One of two posts that hold a glue robot's bridge beam, this one, on the left seen from the front, also carries a 3 kg pressure box and leads cables up to the beam. Heights count from its lower end; fore and aft from its middle. Its inner face bolts to the base with M6 at heights 18 and 90, 32 fore and aft, and two 6 mm dowels at the middle, heights 36 and 68, which reach 4 mm into the base. Cables enter by a 17 mm hole 16 aft, height 52. The beam's underside is at 376, with M8 bolts at the middle and 32 aft, a 5 mm dowel 36 aft and 9 inward, and a cable hole 16 aft. The box hangs outside on M4 screws at heights 255 and 345, 32 fore and aft. The beam pushes sideways with 26 N and should move less than 0.05 mm. Yearly need: 300.

Cables must pass inside and screws need solid metal, which an extruded section gives along its whole length. I use 6063-T6, 30 x 90 mm, with two 22 x 18 mm ways and 4 mm walls beside them. A 14 mm web in the middle takes the first M8 thread and the base dowels. The ends, 20 mm solid, take the second M8, the base screws and the box's threads, 13 mm deep.

Sideways it is only 30 mm thick, so I check that direction. With I = 170,000 mm⁴ and a free height of 286 mm above the upper base screws, 26 N at the top gives FL³/3EI = 0.017 mm.

The base screws' heads sink 8.5 mm into the outer face, so none stands out. The top end is milled from the same datum as the dowel holes, so the beam sits level. Shallow grooves run along the broad faces.

CAD program (OpenSCAD, mm):

```openscad
// Left column. z counts from the bench, so the lower end lies at z = 20; -x is outward, +y aft.

$fn = 96;
eps = 0.01;

// [thread, diameter]
CORE = [[3, 2.5], [4, 3.3], [5, 4.2], [6, 5.0], [8, 6.8]];
CLEAR = [[3, 3.4], [4, 4.5], [5, 5.5], [6, 6.6], [8, 9.0]];
SINK = [[3, 6.0], [4, 8.0], [6, 11.0]];  // counterbores for ISO 4762 heads
RUN_OUT = 2;  // core hole under a blind thread
LOCATOR_SEAT = 4.98;
LOCATOR_IN = 8;
BASE_Z = 20;
SIDE_WALL = 4;
SLOT_Z = [38, 110];
COLUMN_W = 30;
COLUMN_D = 90;
COLUMN_Y = 167;
COLUMN_WALL = 4;
PORT_PITCH = 32;
COLUMN_WEB = 14;
COLUMN_SINK = 8.5;
GROOVE_Y = 28;
DOWEL_SEAT = 5.98;
DOWEL_L = 16;
DOWEL_Z = [56, 88];
WAY_Y = COLUMN_Y + PORT_PITCH / 2;
WAY_Z = 72;
WAY_D = 17;
BEAM_H = 96;
BEAM_Z = 444;
BEAM_UNDER = BEAM_Z - BEAM_H / 2;
BEAM_BOLT_Y = [COLUMN_Y, COLUMN_Y + PORT_PITCH];
BEAM_DOWEL = [-9, 36];  // outward and rearward from a column's middle
BOX_SCREWS = [for (s = [-1, 1], z = [275, 365]) [COLUMN_Y + s * PORT_PITCH, z]];

// A whole outline from its right half.
function both(half) =
    concat(half, [for (i = [len(half) - 1 : -1 : 0]) [-half[i][0], half[i][1]]]);

// A line 1 deep along a profile's face, as points of its outline.
function vee(face, at) = [[face, at - 1], [face - 1, at], [face, at + 1]];

// Places on the outward, inward and upper faces, with z out of the material.
module on_outer(y, z) {
    translate([-COLUMN_W / 2, y, z]) rotate([0, -90, 0]) children();
}

module on_inner(y, z) {
    translate([COLUMN_W / 2, y, z]) rotate([0, 90, 0]) children();
}

module on_top(x, y) {
    translate([x, y, BEAM_UNDER]) children();
}

module drill(d, depth) {
    translate([0, 0, -depth]) cylinder(d = d, h = depth + eps);
}

// A blind thread with its core hole.
module tap(d, depth) {
    drill(d, depth);
    drill(lookup(d, CORE), depth + RUN_OUT);
}

module counterbore(d, depth, sink) {
    drill(lookup(d, CLEAR), depth);
    drill(lookup(d, SINK), sink);
}

module dowel_seat() {
    drill(LOCATOR_SEAT, LOCATOR_IN + 1);
}

// Two cable ways; each broad face has two grooves.
module column_section() {
    x = COLUMN_W / 2;
    y = COLUMN_D / 2;
    half = concat(
        [[x - 1, -y], [x, 1 - y]],
        vee(x, -GROOVE_Y),
        vee(x, GROOVE_Y),
        [[x, y - 1], [x - 1, y]]
    );
    a = x - COLUMN_WALL;
    b = (PORT_PITCH - COLUMN_WEB) / 2;
    difference() {
        polygon(both(half));
        for (c = [-PORT_PITCH / 2, PORT_PITCH / 2])
            polygon(both([[a, c - b], [a, c + b]]));
    }
}

module column() {
    difference() {
        translate([0, 0, BASE_Z])
            linear_extrude(height = BEAM_UNDER - BASE_Z) column_section();

        for (y = [-PORT_PITCH, PORT_PITCH], z = SLOT_Z)
            on_outer(y, z) counterbore(6, COLUMN_W + eps, COLUMN_SINK);
        for (z = DOWEL_Z)
            on_inner(0, z) drill(DOWEL_SEAT, DOWEL_L - SIDE_WALL + 1);
        on_inner(WAY_Y - COLUMN_Y, WAY_Z) drill(WAY_D, COLUMN_WALL + eps);
        for (y = BEAM_BOLT_Y)
            on_top(0, y - COLUMN_Y) tap(8, 20);
        on_top(-BEAM_DOWEL[0], BEAM_DOWEL[1]) dowel_seat();
    }
}

difference() {
    column();
    for (p = BOX_SCREWS)
        on_outer(p[0] - COLUMN_Y, p[1]) tap(4, 13);
}
```
